One part has to do two jobs on a hand drill, so we need 40,000 a year for 20,000 tools. Measure from its foot.

As the crank's knob it spins on a steel pin 7.0 mm across. The shoulder is 22.6 mm long from the arm's face, and the head above it is 10.2 mm wide and 2.5 mm thick. It should turn freely with a little end play.

As the side grip it must stay put on a knurled steel stud, 7.5 mm across and 22 mm long, standing on a flat boss. The stud's last 1 mm beyond that is flared to 9.6 mm after fitting.

A palm closes round it and can push 100 N across its middle. Expect oil, sweat and cold sheds.

The same bore must be loose on 7.0 mm and tight on 7.5 mm. I make it 7.2 mm in the middle, opening to 7.4 mm at both ends as draft. The pin always has 0.2 mm play and the stud at least 0.1 mm of squeeze. The squeeze is weak at the ends, so the flared stud does the final holding.

Both fixings need a ledge: it lies 22 mm up, at the bottom of a cup about 11 mm wide. That gives the spinning knob 0.6 mm end play and the flare a seat.

Polypropylene resists oil, and its copolymer grades stay tough in the cold. The outside grows from 16.6 mm at the foot to about 27 mm near the top, 39.5 mm high, with ten shallow flutes for grip. Solid, it would sink and cool slowly, so four pockets between ribs core it from the top and a ring cores the foot. All of it pulls straight.

The model, in FreeCAD:

```python
"""Knob."""

import math

import FreeCAD as App
import Part
from FreeCAD import Vector

KNOB_L, KNOB_MOUTH_R, KNOB_TUBE_R, KNOB_CUP_D = 39.5, 11.2, 6.8, 11
KNOB_SIDE = [(8.3, 0), (11, 10), (12.5, 21), (13.4, 36)]
KNOB_FLUTES, KNOB_FLUTE_R, KNOB_FLUTE_PATH = 10, 5, [(9.5, 2), (11.7, 17), (12.7, 31)]
KNOB_BORE_D = 7.2
KNOB_DRAFT = 0.1
KNOB_SEAT = 22
KNOB_FLOOR = 7

ORIGIN, Z_AXIS = Vector(0, 0, 0), Vector(0, 0, 1)


def xz(points):
    """Points of the XZ plane as vectors."""
    return [Vector(x, 0, z) for x, z in points]


def turned(points):
    """Solid of a closed XZ polygon turned about the Z axis."""
    face = Part.Face(Part.makePolygon(xz(points + points[:1])))
    return face.revolve(ORIGIN, Z_AXIS, 360)


def flute(path, radius):
    """Cutter for a round-ended flute whose bottom follows an arc through three points of the XZ plane."""
    points = xz(path)
    bottom = Part.Circle(*points)
    center = bottom.Center
    axis = Vector(0, -1, 0)
    outward = [(p - center).normalize() for p in (points[0], points[-1])]
    start, end = [center + direction * (bottom.Radius + radius) for direction in outward]
    circle = Part.Circle(start, axis.cross(outward[0]), radius)
    angle = math.degrees(outward[0].getAngle(outward[1]))
    groove = Part.Face(Part.Wire(circle.toShape())).revolve(center, axis, angle)
    return groove.fuse(Part.makeSphere(radius, end, axis.cross(outward[1]), 0, 90, 360))


side = Part.BSplineCurve()
side.interpolate(xz(KNOB_SIDE))
rim = Part.Arc(*xz([KNOB_SIDE[-1], (12.9536, 37.9117), (KNOB_MOUTH_R + 0.6, KNOB_L)]))
inside = Part.makePolygon(xz([
    (KNOB_MOUTH_R + 0.6, KNOB_L),
    (KNOB_CUP_D / 2 + 0.15, KNOB_L),
    (KNOB_CUP_D / 2 - 0.15, KNOB_SEAT),
    (KNOB_BORE_D / 2 + KNOB_DRAFT, KNOB_SEAT),
    (KNOB_BORE_D / 2, KNOB_SEAT / 2),
    (KNOB_BORE_D / 2 + KNOB_DRAFT, 0),
    KNOB_SIDE[0],
]))
profile = Part.Wire([side.toShape(), rim.toShape()] + inside.Edges)
knob = Part.Face(profile).revolve(ORIGIN, Z_AXIS, 360)

# a ring that cores out the foot
ring_r, ring_h = KNOB_TUBE_R - 0.5, KNOB_FLOOR - 2
ring_top = 0.8 - ring_h / math.tan(math.radians(87))
ring = turned([(ring_r - 0.8, 0), (ring_r + 0.8, 0), (ring_r + ring_top, ring_h), (ring_r - ring_top, ring_h)])
knob = knob.cut(ring)

cutter = flute(KNOB_FLUTE_PATH, KNOB_FLUTE_R)
for i in range(KNOB_FLUTES):
    knob = knob.cut(cutter.rotated(ORIGIN, Z_AXIS, i * 360 / KNOB_FLUTES))

# four pockets between tube, wall and ribs
pockets = turned([(KNOB_TUBE_R + 0.5, KNOB_FLOOR), (KNOB_TUBE_R + 1.7, KNOB_FLOOR), (KNOB_MOUTH_R - 1, KNOB_SEAT),
                  (KNOB_MOUTH_R, KNOB_L), (KNOB_TUBE_R, KNOB_L)])
rib = Part.Face(Part.makePolygon(xz([(-0.85, 0), (0.85, 0), (0.45, KNOB_L), (-0.45, KNOB_L), (-0.85, 0)])))
rib.translate(Vector(0, -(KNOB_MOUTH_R + 1), 0))
rib = rib.extrude(Vector(0, 2 * (KNOB_MOUTH_R + 1), 0))
for angle in (0, 90):
    pockets = pockets.cut(rib.rotated(ORIGIN, Z_AXIS, angle))

result = knob.cut(pockets)
Part.show(result)
```
